- Air pushes this double-ended piston to and fro; its teeth turn a gripper through 90 degrees.
- Datum: the cap that closes the bore, y = 0.
- Bore: 18 mm, 70.1 mm long; it widens between y = 23.5 and 46.5, where seals must not run.
- Pinion: module 1, 18 teeth, 20 degrees, 14 mm wide; its axis crosses at y = 35, 13 mm from the bore's axis.
- Travel 14.1 mm, ended by the cap and the bore's floor.
- Air enters through 2.5 mm holes in the side at y = 4.5 and 65.5, also when the piston rests against that end.
- Seals: O-rings 14 x 2.
- Pressure 0.6 MPa, at most 0.8; greased; 1.5 million cycles a year.

The bore less the travel leaves 56 mm for the piston. It is turned from C45, with both lands and both seal grooves cut in one chucking so that they run true; the teeth follow.

The seals sit 20.3 mm either side of the middle. At both ends of the stroke their grooves stay clear of the widened zone, if only by a few tenths of a millimetre.

The pinion's pitch radius is 9 mm, so the rack's pitch line lies 4 mm from the piston's axis. A flat 33 mm long is cut 5 mm from the axis, and nine gaps go into it. The quarter turn uses four and a half pitches, and the rest keep the mesh full at both ends. Each gap is cut 0.04 mm wider than nominal, for backlash.

Each end narrows to 11 mm over its last 4.5 mm, so air can get in when the piston touches. At 0.6 MPa it pushes with 153 N, or 1.4 N m at the pinion. Nickel plating protects it.

The model, in OpenSCAD:

```openscad
/*
Rack piston. Along z, with its teeth toward +x.

z = 0 is its middle, and +z points away from the cap. At rest it touches the cap, and its middle lies at the brief's y = 28.
WRIST_Y and RACK_Y are measured from the pinion's axis, the brief's y = 35.
*/

$fn = 96;
eps = 0.01;

WRIST_Y = [-35, 44];
MODULE = 1;
TEETH = 18;
RACK_GAPS = 9;
RACK_AT = [-13, -25];
RACK_D = 18;
RACK_L = 56;
RACK_GROOVE = 20.3;
PRESSURE_ANGLE = 20;
DEDENDUM = 1.25 * MODULE;
BACKLASH = 0.04;
RACK_Y = WRIST_Y[0] + RACK_L / 2;
GROOVE_W = 2.7;
GROOVE_DEPTH = 1.7;

// A profile of [diameter, z], revolved about z.
module turned(profile) {
    rotate_extrude()
        polygon([for (p = profile) [p[0] / 2, p[1]]]);
}

// Four corners of a piston's groove, in the direction of rising z.
function o_ring_groove(d, bore, at) =
    let (floor_d = bore - 2 * GROOVE_DEPTH)
    [
        [d, at - GROOVE_W / 2],
        [floor_d, at - GROOVE_W / 2],
        [floor_d, at + GROOVE_W / 2],
        [d, at + GROOVE_W / 2]
    ];

function rack_profile() =
    let (
        d = RACK_D - 0.06,
        end = RACK_L / 2,
        half = concat(
            o_ring_groove(d, RACK_D, RACK_GROOVE),
            [[d, end - 5], [d - 1, end - 4.5], [11, end - 4.5], [11, end], [0, end]]
        )
    )
    concat([for (i = [len(half) - 1 : -1 : 0]) [half[i][0], -half[i][1]]], half);

RACK_PITCH_X = -RACK_AT[0] - MODULE * TEETH / 2;
RACK_FLAT = 33;
RACK_GAP_Z = [for (k = [0 : RACK_GAPS - 1]) (k - 6) * PI * MODULE - RACK_Y];  // at rest the seventh gap faces the pinion

// Half the width of a gap, so deep under the pitch line.
function rack_gap(depth) = PI * MODULE / 4 + BACKLASH / 2 - depth * tan(PRESSURE_ANGLE);

module gap_profile() {
    polygon([
        [-DEDENDUM, -rack_gap(DEDENDUM)],
        [MODULE, -rack_gap(-MODULE)],
        [MODULE + eps, -rack_gap(-MODULE)],
        [MODULE + eps, rack_gap(-MODULE)],
        [MODULE, rack_gap(-MODULE)],
        [-DEDENDUM, rack_gap(DEDENDUM)]
    ]);
}

difference() {
    turned(rack_profile());

    translate([RACK_PITCH_X + MODULE, -RACK_D / 2, -RACK_FLAT / 2])
        cube([RACK_D - RACK_PITCH_X - MODULE, RACK_D, RACK_FLAT]);

    for (z = RACK_GAP_Z)
        translate([RACK_PITCH_X, 0, z])
            rotate([90, 0, 0])
                linear_extrude(height = 2 * RACK_D, center = true)
                    gap_profile();
}
```
